A sprung oiler slides out of a pallet's frame toward the rail. Your part is its end stop, which has to come off when the oiler is serviced.

The datum is the flat seat on the frame, at the centre of the part's lower edge; heights go up from there and depths out toward the rail. Two M3 threads are at 6.5 mm each side, 6.5 mm up. The oiler's shoulder stops level with the seat, between 17.2 and 19.7 mm up, and is at least 9 mm wide. It arrives with about 3 N.

Neighbouring blocks leave 26 mm of width. A frame wall starts 15.5 mm up, with a gap 14 mm wide in the middle. The rail is above 16 mm and comes within 1.9 mm of the seat in the tightest curve. Below it you have 9 mm of depth. We build 1,000 a year, for dry halls.

The stop has to reach up between the frame and a rail that comes very close, so it has two thicknesses. The main block, 25 x 15 mm and 7.5 mm thick, stays below the rail. From it a nose 8 mm wide rises through the gap in the frame to 19 mm. The nose is only 1.5 mm thick, which leaves 0.4 mm to the rail in the tightest curve.

It overlaps the oiler's shoulder by 1.8 mm in height, ample for 3 N, and stays 0.7 mm under the top of the shoulder's recess. Rounded roots of 2.5 mm join nose and block.

Milled 6061 suits the stepped shape, and the load asks nothing stronger. The M3 cap screws sink 3.3 mm, so their heads stay below the face, with 4.2 mm of metal under them. Taking out these two screws frees the oiler.

The part in CadQuery (millimetres):

```python
"""Locking block."""

import cadquery as cq

SIDES = (-1, 1)
CLEARANCE = {3: 3.4, 5: 5.5, 6: 6.6}
DEPTH = 42.5
FOOT_DEPTH = 36.5
RELIEF_Y = FOOT_DEPTH
LEDGE_Y = 35
BLOCK_T = DEPTH - LEDGE_Y
BLOCK_THREAD = 3
BLOCK_SINK_D = 6.2
BLOCK_SINK_DEPTH = 3.3
LOCK_W, LOCK_H, LOCK_SCREW_X, LOCK_SCREW_Z, NOSE_W, NOSE_H, NOSE_R = 25, 15, 6.5, 6.5, 8, 19, 2.5
NOSE_T = RELIEF_Y - LEDGE_Y
RUN_OUT = 7  # of an open pocket, past the face

LOCK = [(LOCK_W / 2, 0), (LOCK_W / 2, LOCK_H), (NOSE_W / 2, LOCK_H), (NOSE_W / 2, NOSE_H)]

block = (
    cq.Workplane("XZ")
    .polyline(LOCK + [(-x, z) for x, z in reversed(LOCK)])
    .close()
    .extrude(-BLOCK_T)
    .edges(
        cq.selectors.BoxSelector(
            (-NOSE_W / 2 - 1, 0, LOCK_H - 1),
            (NOSE_W / 2 + 1, BLOCK_T, LOCK_H + 1),
        )
    )
    .fillet(NOSE_R)
)

# clears the V-rail in a curve
pocket = (
    cq.Workplane("XY")
    .box(2 * LOCK_W, BLOCK_T - NOSE_T, NOSE_H + RUN_OUT - LOCK_H, centered=(True, False, False))
    .translate((0, NOSE_T, LOCK_H))
)
block = block.cut(pocket)

block = (
    block.copyWorkplane(cq.Workplane("ZX", origin=(0, BLOCK_T, 0)))
    .pushPoints([(LOCK_SCREW_Z, s * LOCK_SCREW_X) for s in SIDES])
    .cboreHole(CLEARANCE[BLOCK_THREAD], BLOCK_SINK_D, BLOCK_SINK_DEPTH)
)

result = block
```
